- Closes the underside of a bevel gearbox in sea water and carries the lower bearing of its upright shaft.
- Datum: shaft axis and the gearbox's lower face.
- The gearbox has a 78 mm bore with a chamfered mouth of 80 mm, and six M4 threads on an 87 mm circle, 9 mm deep.
- The 6004 bearing, 42 mm outside and 12 mm wide, has its lower face 7 mm below the datum. A 1 mm shim under it sets the gear mesh.
- Above, the wheel's hub, 36 mm across, comes down to 7 mm over the datum. The wheel's rim stays 16 mm above it.
- Loads: about 1.3 kN sideways and 0.55 kN downward from the bearing; 0.3 MPa of water from outside.
- It comes off to change shims. 5 a year.

Every working face here is round and on one axis, so I turn the cover from 6061, drill it in a jig and hard anodise it.

A spigot 8 mm long fits the 78 mm bore and places the bearing true to the gearbox. Its groove is 1.6 mm deep in radius for a 2 mm O-ring, a 20% squeeze. The ring seals on the bore, so the flange can close metal to metal and the shim alone sets the wheel's height.

The bearing sits partly below the joint, so a 54 mm boss hangs under the 5 mm flange and leaves a floor 4 mm thick. Under water pressure that floor sees about 1.24 x 0.30 x (21 / 4)² = 10 MPa. The 42 mm bore runs on up past the bearing and clears the wheel's hub by 3 mm all round.

The model, in CadQuery:

```python
"""Gear cover, the way up it is fitted: z runs up the shaft's axis, and the gearbox's lower face lies at z = -104."""

import cadquery as cq

CLEAR = {3: 3.4, 4: 4.5, 5: 5.5, 6: 6.6}
LEAD_IN = 0.5
SLIP = 0.04
B6004 = (20, 42, 12, 27)
GEAR_BOTTOM = -104
CHAMBER_D = 78
SHIM = (30, 41.9, 1)
COVER_D = 96
COVER_T = 5
COVER_SPIGOT = 8
COVER_BOSS = (54, -116)
COVER_PCD = 87
LOWER_BEARING_Z = -111

COVER_GROOVE = (GEAR_BOTTOM + 2.5, GEAR_BOTTOM + 5.3, CHAMBER_D - 3.2)  # from, to, root: for a 2 mm cord
COVER_FLOOR = LOWER_BEARING_Z - SHIM[2]

spigot, top, under, (low, high, root) = CHAMBER_D - SLIP, GEAR_BOTTOM + COVER_SPIGOT, GEAR_BOTTOM - COVER_T, COVER_GROOVE

boss = (
    cq.Workplane("XY", origin=(0, 0, COVER_BOSS[1]))
    .circle(COVER_BOSS[0] / 2)
    .extrude(under - COVER_BOSS[1])
    .faces("<Z").edges().chamfer(1)
)
flange = (
    cq.Workplane("XY", origin=(0, 0, under))
    .circle(COVER_D / 2)
    .extrude(COVER_T)
    .faces("<Z").edges().chamfer(LEAD_IN)
    .faces(">Z").workplane(origin=(0, 0, GEAR_BOTTOM))
    .polarArray(COVER_PCD / 2, 30, 360, 6)
    .hole(CLEAR[4])
)
rim = cq.Workplane("XY", origin=(0, 0, GEAR_BOTTOM)).circle(spigot / 2).extrude(COVER_SPIGOT)
bearing_seat = cq.Workplane("XY", origin=(0, 0, COVER_FLOOR)).circle(B6004[1] / 2).extrude(top - COVER_FLOOR)
groove = cq.Workplane("XY", origin=(0, 0, low)).circle(COVER_D / 2).circle(root / 2).extrude(high - low)

cover = (
    boss.union(flange)
    .union(rim)
    .cut(bearing_seat)
    .faces(">Z").edges().chamfer(LEAD_IN)
    .cut(groove)
)

result = cover
```
